- For a laser welding head, 200 a year: clamps a stack of two lenses in their tube, and must let go again for cleaning.
- Tube: aluminium, M33 × 1 inside thread, 9.5 mm long from the tube's open end. The stack's last face lies 9 mm inside that end.
- That face is flat glass, 30 mm across.
- The beam passes through the middle, 20 mm wide, 2 kW.
- Nothing may stand out of the tube's end.
- Only the open end can be reached with a tool.
- Hand-tight; the head shakes with the robot and warms up in use.

The ring is undone for every cleaning, and aluminium on aluminium threads tend to seize. Free-cutting brass runs well in an aluminium thread and turns cleanly, so it is made of C360 bar.

It is 7 mm high, which gives between five and six full turns of the fine thread after its chamfers and leaves it 2 mm inside the tube's end. The 26 mm bore stands 3 mm clear of the beam all round and still bears on a 1.7 mm wide band of the glass. The edge at the bore is chamfered by 0.3 mm, so that it cannot chip the lens.

One slot, 3 mm wide and 1.5 mm deep, is milled right across the outer face for a flat key. Thread lock keeps the ring from working loose as the robot shakes. It must be a low-strength grade, one small drop on the last turn before the slotted face: a thread of this size wetted all round would not let go by hand, and the surplus would be pushed onto the glass, where the beam burns it in. What is left outside is wiped off, the drop cures before the laser is switched on, and each cleaning takes off the old and puts on a new one.

The model, in build123d:

```python
"""Lens ring. z starts at its slotted outer face, 2 mm inside the tube's end, and runs in toward the glass."""

import math
from types import SimpleNamespace as Sizes
from build123d import *

EDGE = 0.5
X = Vector(1, 0, 0)
Z = Vector(0, 0, 1)
ORIGIN = Vector(0, 0, 0)
DOWN = (Align.CENTER, Align.CENTER, Align.MAX)


def plane(point, out, along=None):
    return Plane(origin=point, z_dir=out, x_dir=along or (X if abs(out.X) < 1e-6 else Z.cross(out)))


def seat(point, out, along=None):
    """The place of a piece whose z points along out."""
    return plane(point, out, along).location


def feature(kind, out, points, d, depth=0, above=0, **more):
    return Sizes(kind=kind, out=out, points=[Vector(p) for p in (points if isinstance(points, list) else [points])], d=d, depth=depth, above=above, **more)


def pocket(out, points, along, length, width, radius, above):
    """An oblong floor at the points, cleared to the height above."""
    return feature("pocket", out, points, 2 * radius, 0, above, along=along, length=length, width=width)


def machine(*features):
    """Cuts the features into the part that is being built."""
    for f in features:
        with BuildPart(mode=Mode.PRIVATE) as cutter:
            if f.kind in ("pocket", "spigot", "face"):
                with BuildSketch():
                    if f.kind == "spigot":
                        Circle(f.d / 2 + f.width)
                        Circle(f.d / 2, mode=Mode.SUBTRACT)
                    elif f.kind == "face":
                        Circle(f.d / 2)
                    elif f.d < f.width:
                        RectangleRounded(f.length, f.width, f.d / 2)
                    else:
                        SlotOverall(f.length, f.width)
                extrude(amount=f.above)
            elif f.kind == "notch":
                with Locations(*{(side * f.length / 2, 0, 0) for side in (-1, 1)}):
                    Cone(0, f.d, 2 * f.depth)
                if f.length:
                    extrude(outline([(0, -f.depth), (f.d, f.depth), (-f.d, f.depth)], Plane.YZ), f.length / 2, both=True)
            else:
                Cylinder(f.d / 2, f.depth, align=DOWN)
            if f.kind in ("tap", "ream") and not f.through:
                Cylinder((f.d - (f.pitch if f.kind == "tap" else 0.2)) / 2, f.pilot, align=DOWN)
            if f.kind == "bore" and f.lead:
                Cone(f.d / 2, f.d / 2 + f.lead, f.lead, align=DOWN)
        with Locations(*[seat(p, f.out, getattr(f, "along", None)) for p in f.points]):
            add(cutter.part, mode=Mode.SUBTRACT)


def outline(points, on=Plane.XY):
    """A polygon through (u, v), or (u, v, radius) where the corner is rounded."""
    with BuildSketch(on, mode=Mode.PRIVATE) as sketch:
        ordered = points if sum(a[0] * b[1] - b[0] * a[1] for a, b in zip(points, points[1:] + points[:1])) > 0 else points[::-1]
        Polygon(*[p[:2] for p in ordered], align=None)
        for u, v, radius in (p for p in points if len(p) > 2):
            fillet(sketch.vertices().sort_by_distance((u, v, 0))[0], radius)
    return sketch.sketch


def spin(points, centre=ORIGIN, axis=Z, mode=Mode.ADD):
    """Revolves the half section (radius, height) about the axis through centre."""
    radial = plane(centre, axis).x_dir
    revolve(outline(points, Plane(origin=centre, x_dir=radial, z_dir=radial.cross(axis))), Axis(centre, axis), mode=mode)


def stepped(*steps, end, inside=False, edge=EDGE):
    """A turned line (radius, z) from steps (diameter, z where it begins), with its proud corners chamfered."""
    way, line = (-1 if inside else 1), []
    for k, (d, start) in enumerate(steps):
        stop = steps[k + 1][1] if k + 1 < len(steps) else end
        drops = [way * (d - steps[j][0]) / 2 if 0 <= j < len(steps) else edge for j in (k - 1, k + 1)]
        a, b = [max(0, min(edge, drop)) if d and stop - start > 2 * edge else 0 for drop in drops]
        line += [(d / 2 - way * a, start), (d / 2, start + a), (d / 2, stop - b), (d / 2 - way * b, stop)]
    return [p for k, p in enumerate(line) if not k or math.dist(p, line[k - 1]) > 1e-6]


def turned(outside, inside=None):
    """The two lines of a turned piece, both with z rising."""
    return Sizes(outside=outside, inside=inside or [(0, outside[0][1]), (0, outside[-1][1])])


def turn(shape):
    spin(shape.outside + shape.inside[::-1])


def turned_piece(shape, *features, keyway=None, flats=None, socket=None):
    """A turned piece with its holes; keyway is (width, reach from the axis), flats and socket are hexagons (across flats, from, to)."""
    with BuildPart() as piece:
        turn(shape)
        if keyway:
            Box(keyway[1], keyway[0], 1000, align=(Align.MIN, Align.CENTER, Align.CENTER), mode=Mode.SUBTRACT)
        for hexagon in filter(None, (flats, socket)):
            with BuildSketch(Plane.XY.offset(hexagon[1])):
                if hexagon is flats:
                    Circle(0.7 * hexagon[0])
                RegularPolygon(hexagon[0] / 2, 6, major_radius=False, mode=Mode.SUBTRACT if hexagon is flats else Mode.ADD)
            extrude(amount=hexagon[2] - hexagon[1], mode=Mode.SUBTRACT)
        machine(*features)
    return piece.part


LENS_THREAD = 33
LENS_RING_H = 7
LENS_RING = turned(stepped((LENS_THREAD, 0), end=LENS_RING_H, edge=0.7), stepped((26, 0), end=LENS_RING_H, inside=True, edge=0.3))
LENS_RING_SLOT = pocket(-Z, Z * 1.5, X, 44, 3, 1.5, 1.5)

result = turned_piece(LENS_RING, LENS_RING_SLOT)
```
